Bare copper or aluminium wires from 2.5 to 50 mm², the largest about 9 mm across, must be clamped to a breaker's load terminal. The terminal is a flat tongue 10 wide and 2.5 thick, tapped M4. Taking its upper face as datum, the case offers a shelf 5.5 below, in a pocket 16.3 × 14.3 at its foot, and room up to 21.5 above. An M4 screw comes up through the shelf and holds clamp and tongue down. An M10 × 20 set screw comes from the front. The 50 mm² wire must resist a 236 N pull. The joint carries 100 A in a warm case. Three go in each breaker, 300,000 a year.

A box round tongue and wire closes the clamping force on itself and leaves the case unloaded. Its section is the same throughout, so it is extruded in 6061-T6, sawn to 14, drilled, tapped and tinned. The tin keeps the box from corroding where it touches copper wires. It does not lie between wire and tongue, where the current passes. The tongue is nickel silver, against which an aluminium wire would corrode and heat up, so its upper face must be tinned too before aluminium wires are clamped to it.

The window is 11 × 13. With the tongue on its floor, 10.5 is left for a 9 mm wire. The floor is 3 thick, which puts the tongue at its height above the shelf. The roof is 10.5 thick, to give the M10 thread its own diameter in length.

At a friction of 0.2 on two faces the pull needs 236 / 0.4 = 590 N of clamping. The side walls, 2.5 × 14 each, carry that at 590 / 70 = 8 N/mm² mean tension. Tightening will load them more, so the torque is to be set by test.

The part in build123d (millimetres):

```python
"""Lug. Z points to the breaker's front; the tongue's upper face, the brief's datum, lies at Z = PAD_Z."""

from build123d import *

CUT = Mode.SUBTRACT
DRAFT = 0.6
PAD_Z = 26
HEATER_T = 2.5
TONGUE_W = 10
TERMINAL_SCREW = 4
LUG_W, LUG_L, LUG_Z, LUG_WINDOW = 16, 14, (20.5, 47), 13
LUG_SCREW = 10


def drafted(sketch, amount, mode=Mode.ADD, taper=DRAFT):
    """Extrudes a sketch with draft, so that it narrows as it goes."""
    prisms = []
    for face in sketch.faces():
        way = face.normal_at() * amount
        prism = Solid.extrude(face, way)
        flanks = [f for f in prism.faces() if abs(f.normal_at().dot(way)) < 0.001]
        prisms.append(prism.draft(flanks, Plane(face.center(), z_dir=way), taper) if taper else prism)
    add(Part(prisms) if mode == Mode.INTERSECT else prisms, mode=mode)


def posts(d, places, zs, mode=Mode.ADD, taper=DRAFT):
    """Drafted bosses or holes that narrow from the first height to the second."""
    with BuildSketch(Plane.XY.offset(zs[0]), mode=Mode.PRIVATE) as plan:
        discs(d, *places, mode=Mode.ADD)
    drafted(plan.sketch, zs[1] - zs[0], mode, taper)


def discs(d, *places, mode=CUT):
    with Locations(*places):
        Circle(d / 2, mode=mode)


with BuildPart() as lug:
    with BuildSketch(Plane.XZ):
        with Locations((0, sum(LUG_Z) / 2)):
            RectangleRounded(LUG_W, LUG_Z[1] - LUG_Z[0], 1)
        with Locations((0, PAD_Z - HEATER_T + LUG_WINDOW / 2)):
            RectangleRounded(TONGUE_W + 1, LUG_WINDOW, 0.5, mode=CUT)
    extrude(amount=LUG_L / 2, both=True)
    posts(LUG_SCREW, [(0, 0)], (PAD_Z, LUG_Z[1]), CUT, 0)  # M10
    posts(TERMINAL_SCREW + 0.5, [(0, 0)], (LUG_Z[0], PAD_Z), CUT, 0)

result = lug.part
```
